Design the thumb's grip for a pair of cloth shears, 100,000 a year, for damp hands and a push of up to 147 N toward -y. The pivot axis is the origin and z = 0 the grip's middle plane: a finished steel tang enters near (58, 27), filling z = 0 to 3 mm and rising at 30 degrees, steps to the middle plane within about 15 mm, and splits into two prongs 3.4 mm thick and 3.5 to 6.2 mm wide that curve round the point (81.5, 43.5) and end near (79, 58) and (101, 48). The thumb needs an opening of at least 27 x 20 mm inside them. The finger grip has a flat stop face at (78, 20), tilted 9 degrees from the x axis, which this grip must meet when the shears shut, in a way that a fitter can correct by a few tenths of a millimetre; moulded plastic may not exceed 7 mm in thickness.

An oval bore of 30.5 x 22.5 mm, its long axis tilted 16 degrees, fits inside the prongs and clears the thumb. The ring round it is 9 to 11 mm thick at the bore. With the steel inside, the plastic stays under the thickness limit, though beside the prongs it thins to about 1 mm in places.

It is moulded over the tang in glass-filled polypropylene, which shrinks little on the steel; the curved prongs then hold it without any fastener. The parting runs through z = 0, and the bore widens both ways from there, so it leaves the mould freely and has a rounded rim for the thumb.

For the stop, a lug under the ring has a flat face set back by 0.3 mm, with a pip 2.6 mm across standing out to the contact plane. The fitter can file the pip down in seconds, where a full face would be slow to dress evenly. The gate is cut off on a small flat on top.

The model, in build123d:

```python
"""Thumb handle.

Drawn from the pivot axis, then moved so that the result's origin is the point (58, 27, 0) on the tang.
"""

import math
from functools import cache
from build123d import *

LENGTH = 240
BLADE_T = 3  # even from bevel to handle, with no thinning of the back toward the tip
SET, RIDE_X, TIP_LAND = 0.35, 15, 1
TIP_X = -115.5  # both tips end level
RUNOUT_X, RUNOUT_R, RUNOUT_Y = -17.5, 2.5, 20  # where the grinding wheel leaves the edge, and how far it stands off
BEVEL_ANGLE, BEVEL_LAND = 17, 0.7  # the wide bevel, and the thickness that it leaves at the edge
THUMB_EDGE_ANGLE = 60
EDGE_STOCK = 0.6  # sharpening takes this off the outline, and with it the torn edge of the blank
THUMB_OUTLINE = [
    (TIP_X, 3.5, 0.5), (-65, 9, 800), (28, 9.8, 60), (54.5, 33, 8),
    (61, 48.5, 30), (68.8, 57.9, 17), (79.5, 60.6, 2), (80.3, 56.4, 2), (69.7, 53.8, 14), (61.7, 43.5, 12), (65.5, 30, 11),  # the tang's outer prong
    (83, 28.5, 18), (98.3, 37.3, 14), (98.5, 48.3, 2), (102.8, 48, 2), (103.5, 33.5, 11), (82, 24, 20), (65, 24, 8),  # its inner prong
    (44, 12.8, 40), (16.5, -8.5, 10), (-4, -10.5, 150), (-55, -9.5, 400), (-95, -3.8, 250), (TIP_X, 1.1, 1),
]
FACE_STOCK = 0.2  # ground off each face after hardening, and the warp with it
STRIP_T = BLADE_T + 2 * FACE_STOCK
THUMB_JOGGLE = Location((57.5, 27), 30)
JOGGLE_ANGLE, JOGGLE_R, JOGGLE_LEAD = 6, 7, 1  # inside radius; the first corner's distance from the end of the grinding
JOGGLE_RUN = BLADE_T / 2 / math.tan(math.radians(JOGGLE_ANGLE))
PIVOT_D = 6
THUMB_BORE_AT, THUMB_BORE_SIZE, THUMB_BORE_ANGLE = (81.5, 43.5), (30.5, 22.5), 16
THUMB_ROWS = [
    (0, 105, 47, 2.5, 1.5, 4.5, 3.3, 3.3),
    (11, 93.5, 58, 2.5, 1.5, 4.5, 3.5, 3.5),
    (24, 78, 61.5, 3, 1.5, 4.8, 3.7, 3.3),
    (36, 62, 54, 3.5, 1.3, 5, 4, 3),
    (46, 51.5, 37, 4.5, 1.2, 5.3, 4.2, 2.5),
    (51, 48.5, 27, 5.5, 1, 5.5, 4.5, 2),
    (54, 50, 21.5, 6, 1, 5.5, 4.5, 2),
    (57.5, 56, 17.5, 6, 1, 5.5, 4.5, 2.5),
    (62, 64, 18.5, 5, 1, 5.5, 4.5, 3),
    (68, 72.5, 21, 4, 1, 5.3, 4.3, 3.5),
    (70.5, 76, 19.5, 3.5, 0.7, 5.2, 4.2, 3.5),
    (73.5, 80, 20, 3, 0.7, 5, 4, 3.5),
    (76.5, 84, 23, 2.5, 1, 4.8, 3.8, 3.5),
    (82, 92.5, 25.5, 2.5, 1.2, 4.6, 3.5, 3.3),
    (91, 104.5, 33, 2.5, 1.5, 4.5, 3.3, 3.3),
]
THUMB_RIM, ROUND_RIM, LEAN = 72, 90, 10  # a rounding runs from LEAN (its draft) to the rim; under 90 leaves a crease
THUMB_ROOT = Vector(58, 27)
THUMB_GATE = Plane((82, 61.3), z_dir=(0, -1, 0))
STOP = Location((78, 20), 9)
LUG_L, LUG_REACH, DRAFT = 12, 9, 1.5  # the flat faces lie within this length and height
SLOPE = math.tan(math.radians(DRAFT))
PIP_D, PIP_H = 2.6, 0.3  # the fitter dresses it down on a pair that shuts short


def outline(corners):
    """A face from corners (x, y, radius)."""
    with BuildSketch() as sketch:
        with BuildLine():
            FilletPolyline([c[:2] for c in corners], radius=[c[2] for c in corners], close=True)
        make_face()
    return sketch.face()


def wheel_room(corners, side):
    """The room beside a cutting edge in which the grinding wheel runs: from past the tip to the run-out."""
    tip, belly, heel = (Vector(c[:2]) for c in corners[:3])
    start = tip + (tip - belly) * 0.1
    end = belly + (heel - belly) * (RUNOUT_X - belly.X) / (heel.X - belly.X)
    others = [(end.X, end.Y), (end.X, side * RUNOUT_Y), (start.X, side * RUNOUT_Y)]
    return outline([(start.X, start.Y, RUNOUT_R), corners[1], *((x, y, RUNOUT_R) for x, y in others)])


def bevels(edge_angle):
    """The edge and the wide bevel: how far inside the outline each starts, at what height, and its angle."""
    return [(EDGE_STOCK, 0, edge_angle), (EDGE_STOCK / 2, BEVEL_LAND, BEVEL_ANGLE)]


def set_arc(side):
    """The hollow of an inner face, as (x, z)."""
    return SagittaArc((TIP_X + TIP_LAND, 0), (RIDE_X, 0), side * SET)


def ground_blade(corners, side, edge_angle, joggle):
    """A blade above (side 1) or below (side -1) the riding face."""
    middle = side * BLADE_T / 2
    with BuildPart() as blade:
        with BuildSketch(Plane(joggle * Plane.XZ.location)):  # seen edgewise: the joggled tang and the ground plate
            with BuildLine():
                FilletPolyline((0, middle), (JOGGLE_LEAD, middle), (JOGGLE_LEAD + JOGGLE_RUN, 0), (LENGTH, 0), radius=JOGGLE_R + STRIP_T / 2)
            trace(line_width=STRIP_T)
            with Locations((-LENGTH / 2, middle)):
                Rectangle(LENGTH, BLADE_T)
        extrude(amount=LENGTH, both=True)
        extrude(Pos(Z=-STRIP_T) * outline(corners), 2 * STRIP_T, dir=(0, 0, 1), mode=Mode.INTERSECT)
        room = wheel_room(corners, side).outer_wire()
        for inset, z, angle in bevels(edge_angle):
            levels = [(inset, z), (inset + BLADE_T / math.tan(math.radians(angle)), z + BLADE_T)]
            loft([Pos(Z=side * h) * Face(room.offset_2d(d)) for d, h in levels], ruled=True, mode=Mode.SUBTRACT)
        with BuildSketch(Plane.XZ):  # the set
            with BuildLine():
                arc = set_arc(side)
                Polyline(arc @ 0, arc @ 0 - (0, side), arc @ 1 - (0, side), arc @ 1)
            make_face()
        extrude(amount=RUNOUT_Y, both=True, mode=Mode.SUBTRACT)
    return blade.part


@cache
def make_thumb_blade():
    with BuildPart() as blade:
        add(ground_blade(THUMB_OUTLINE, 1, THUMB_EDGE_ANGLE, THUMB_JOGGLE))
        Hole(PIVOT_D / 2)
    return blade.part


def rounding(rim):
    """Points (across, up), from (0, 0) to (1, 1), on the arc from the parting line to the rim."""
    turns = [math.radians(LEAN + (rim - LEAN) * k / 6) for k in range(7)]
    arc = [(math.cos(t) - math.cos(turns[0]), math.sin(t) - math.sin(turns[0])) for t in turns]
    return [(u / arc[-1][0], v / arc[-1][1]) for u, v in arc]


def section(bore, rim, side, percent, x, y, inner, outer, half, height, depth, sag=0):
    """One side of a row, as points across the bore's rounding, the crown and the outer rounding."""
    start = bore.position_at(percent / 100)
    across = Vector(x, y) - start
    inner, outer, fall = inner / across.length, outer / across.length, half - (height if side > 0 else depth)
    strips = [[(inner * u, v) for u, v in rounding(rim)],
              [(inner + (1 - outer - inner) * k / 4, 1 - sag / half * math.sin(k * math.pi / 4) ** 2) for k in range(5)],
              [(1 - outer * u, v) for u, v in rounding(ROUND_RIM)]]
    return [[start + across * u + Vector(0, 0, side * v * (half - fall * u * u)) for u, v in strip] for strip in strips]


def ring(bore, rows, rim):
    """A smooth ring: its skin is lofted through closed rails that run round it through all rows."""
    spacing = [row[0] for row in rows] + [100]
    skin = []
    for side in (1, -1):
        for strips in zip(*(section(bore, rim, side, *row) for row in rows)):
            rails = [Wire(Edge.make_spline(list(points), periodic=True, parameters=spacing)) for points in zip(*strips)]
            skin += Shell.make_loft(rails).faces()
    return Solid(Shell(skin)).fix()


def stop_face(side, back=0):
    """The room in front of a lug's flat face, which is drafted both ways from the parting."""
    lean = back + LUG_REACH * SLOPE
    with BuildPart() as room:
        with BuildSketch(Plane(STOP * Plane.YZ.location)):
            corners = [(-LUG_REACH, -LUG_REACH), (lean, -LUG_REACH), (back, 0), (lean, LUG_REACH), (-LUG_REACH, LUG_REACH)]
            Polygon([(side * y, z) for y, z in corners[::side]], align=None)
        extrude(amount=LUG_L / 2, both=True)
    return room.part


@cache
def thumb_grip():
    bore = Location(THUMB_BORE_AT, THUMB_BORE_ANGLE) * Edge.make_ellipse(THUMB_BORE_SIZE[0] / 2, THUMB_BORE_SIZE[1] / 2)
    with BuildPart() as grip:
        add(ring(bore, THUMB_ROWS, THUMB_RIM))
        split(bisect_by=THUMB_GATE)
        add(stop_face(1, PIP_H), mode=Mode.SUBTRACT)
        with Locations(STOP * Rot(X=-90)):  # the pip
            Cone(PIP_D / 2, PIP_D / 2 + PIP_H, 2 * PIP_H, align=(Align.CENTER, Align.CENTER, Align.MIN))
    return grip.part


blade = make_thumb_blade()
grip = thumb_grip()
root = THUMB_ROOT

with BuildPart() as handle:
    with Locations(-root):
        add(grip)
        add(blade, mode=Mode.SUBTRACT)

result = handle.part
```
